Mount for a magnetic encoder's sensor board on the back of a 20 mm square motor. Datum: the motor's rear face and shaft axis.

- Motor: boss 9.16 × 0.6 mm; two M1.6 threads 12.4 mm apart on the y axis, for 10 mm pan-head screws, with 4.8 mm of thread.
- A magnet in an 8 mm holder turns on the axis; its face is at 6.4 mm.
- Board: 16.6 mm across, 1 mm thick, underside at 9.2 mm, the sensor hanging below its centre. Two 2.2 mm holes lie 12.4 mm apart on the x axis, for M2 studs that reach 3 mm below it. Two 1.55 mm locating holes are at x = ±5.6, y = -3.7.
- Cap: rim at 6.0 mm, 17.0 mm inside. It rests on other parts, not on this one.
- Everything must pass a slot 20.6 mm high.
- Sensor and magnet must be concentric. 1,500 a year.

Concentricity decides the process: bore and outside are turned in one chucking from 6061-T6, and driven tools mill slot, holes and pegs in that same chucking, because the pegs place the sensor.

The 9.2 mm bore centres on the motor's boss and clears the magnet holder by 0.6 mm. The collar is 19.6 mm across, so it passes the 20.6 mm slot. Above it the neck ends at 5.7 mm, 0.3 mm short of the cap's rim, and a 16.6 mm spigot enters the cap and carries the board.

A slot 8 mm wide, cut down to 6 mm height, makes room for the sensor and for the heads of the M1.6 screws. Those screws then reach 4 mm into the motor. The M2 threads beside the slot are 4 mm deep for 3 mm of stud.

Two pegs, 1.5 mm thick and 0.8 mm high, are left standing to centre and clock the board. They stay below the top of its 1 mm thickness.

CAD program (build123d, mm):

```python
"""Encoder base."""

import math
from build123d import *

PITCH = {1.6: 0.35, 2: 0.4, 2.5: 0.45, 3: 0.5, 4: 0.7, 5: 0.8, 6: 1}
CLEAR = {1.6: 1.8, 2: 2.4, 3: 3.4, 4: 4.2, 5: 5.5}
SMALL_SCREW_D = 1.6
POINT = 118  # drill point angle
EDGE = 0.3  # lead-in and broken edge
BASE_D, BASE_T, NECK_D, NECK_L = 19.6, 3.7, 18.2, 2.3
NOTCH_W, NOTCH_DEEP, NOTCH_TURN = 1.5, 1, -7  # a notch across collar and neck, 7 degrees from -y toward -x
RIM_GAP = 0.3  # the cap's rim stands clear, since the cap rests on other parts
SPIGOT_D, SPIGOT_L, BASE_BORE, BASE_SLOT_W, ENCODER_PCD = 16.6, 3.2, 9.2, 8, 12.4
BASE_L = BASE_T + NECK_L + SPIGOT_L
BASE_TAP = (2, 4, 5)
PEG_D = 1.5
PEG_H = 0.8
PEGS = [(side * 5.6, -3.7) for side in (-1, 1)]
CAP_Z = BASE_T + NECK_L
LOW = (Align.CENTER, Align.CENTER, Align.MIN)


def turned(outline):
    """A solid of revolution about z, from (diameter, z) points."""
    with BuildPart() as solid:
        with BuildSketch(Plane.XZ):
            with BuildLine():
                Polyline([(d / 2, z) for d, z in outline], close=True)
            make_face()
        revolve(axis=Axis.Z)
    return solid.part


def core(d):
    """The tap drill of a coarse thread."""
    return {5: 4.2}.get(d, round(d - PITCH[d], 2))


def point(d):
    return d / 2 / math.tan(math.radians(POINT / 2))


def tapped(d, thread, drilled):
    """The room of a tapped blind hole, down from z = 0."""
    return turned([(0, 0), (d, 0), (d, -thread), (core(d), -thread), (core(d), -drilled), (0, -drilled - point(core(d)))])


with BuildPart() as base:
    Cylinder(BASE_D / 2, BASE_T, align=LOW)
    Cylinder(NECK_D / 2, CAP_Z - RIM_GAP, align=LOW)
    Cylinder(SPIGOT_D / 2, BASE_L, align=LOW)
    rims = base.edges().filter_by(GeomType.CIRCLE).sort_by(Axis.Z)
    chamfer([rims[0], rims[-1]], EDGE)
    Hole(BASE_BORE / 2)
    # a slot makes room for the sensor and the heads of the two screws into the motor
    with Locations((0, 0, CAP_Z)):
        Box(BASE_SLOT_W, BASE_D, SPIGOT_L, align=LOW, mode=Mode.SUBTRACT)
    with GridLocations(1, ENCODER_PCD, 1, 2):
        Hole(CLEAR[SMALL_SCREW_D] / 2)
    with Locations((0, 0, BASE_L)):
        with GridLocations(ENCODER_PCD, 1, 2, 1):
            add(tapped(*BASE_TAP), mode=Mode.SUBTRACT)
        with Locations(*PEGS):
            Cylinder(PEG_D / 2, PEG_H, align=LOW)
    with BuildSketch():
        with PolarLocations(BASE_D / 2, 1, NOTCH_TURN - 90):
            SlotOverall(2 * NOTCH_DEEP, NOTCH_W)
    extrude(amount=CAP_Z, mode=Mode.SUBTRACT)

result = base.part
```
